The fan unit of an orchard sprayer hangs on two posts at the rear of the chassis, and this is the right-hand one. Heights count from its foot on a 50 mm wide chassis rail, which lies 150 to 200 mm from the machine's centre line: the fan's flat back plate bears on the post's rear face, held by M8 bolts at 118 and 478 mm, 183 mm from the centre line, in upright slots that allow for belt tension, and a 30 mm square crossbar with the lifting screw rests on top at 508 mm, reaching 165 mm from the centre line. The two posts share 40 kg, centred 100 mm behind the plate, with shocks of three times that. Ahead there are 72 mm to the engine's hood, and a belt cover reaches 101 mm from the centre line; 300 are needed a year.

A post that offers a flat face to a plate, and still resists tipping backward, is an angle. I use S235 angle, 50 × 50 × 4, sawn to 508 mm, drilled and welded to the rail. One leg lies against the back plate. The other points forward, where it gives depth against the fan's overhang and stays 22 mm clear of the hood.

Half the fan's weight hangs 114 mm behind the angle's neutral axis, which with shocks gives 3 × 196 N × 0.114 m = 67 N m. The angle's section modulus is about 2,570 mm³, so the stress is 26 MPa.

The two bolt holes are plain 9 mm rounds, because the plate's slots give the adjustment. They sit 28 mm from the angle's corner, which leaves room for a nut and a socket beside the forward leg. The crossbar rests on that leg's top edge.

The model, in FreeCAD:

```python
"""Right upright. The origin is the angle's corner at its foot, 155 mm from the machine's centre line and on the back plate's face; x points outward, y forward and z up.
DECK_Z, FAN_Z and UPRIGHT_TOP count from the ground, and PLATE_BOLT_H from the fan's axis."""

import FreeCAD as App
import Part
from FreeCAD import Vector

DECK_Z = 405
DECK_T = 3
UNDER_DECK = DECK_Z - DECK_T
FAN_Z = 681
UPRIGHT, UPRIGHT_Y, UPRIGHT_TOP, PLATE_BOLT_Y, PLATE_BOLT_H = (50, 4), 155, 910, 183, (-161, 199)

length = UPRIGHT_TOP - UNDER_DECK
holes = [(Vector(PLATE_BOLT_Y - UPRIGHT_Y, 0, FAN_Z + h - UNDER_DECK), 9) for h in PLATE_BOLT_H]

leg, wall = UPRIGHT
points = [(0, 0), (leg, 0), (leg, wall), (wall, wall), (wall, leg), (0, leg), (0, 0)]
profile = Part.Face(Part.makePolygon([Vector(x, y, 0) for x, y in points]))
part = profile.extrude(Vector(0, 0, length))
for place, d in holes:
    part = part.cut(Part.makeCylinder(d / 2, wall + 2, place - Vector(0, 1, 0), Vector(0, 1, 0)))

result = part
Part.show(result)
```
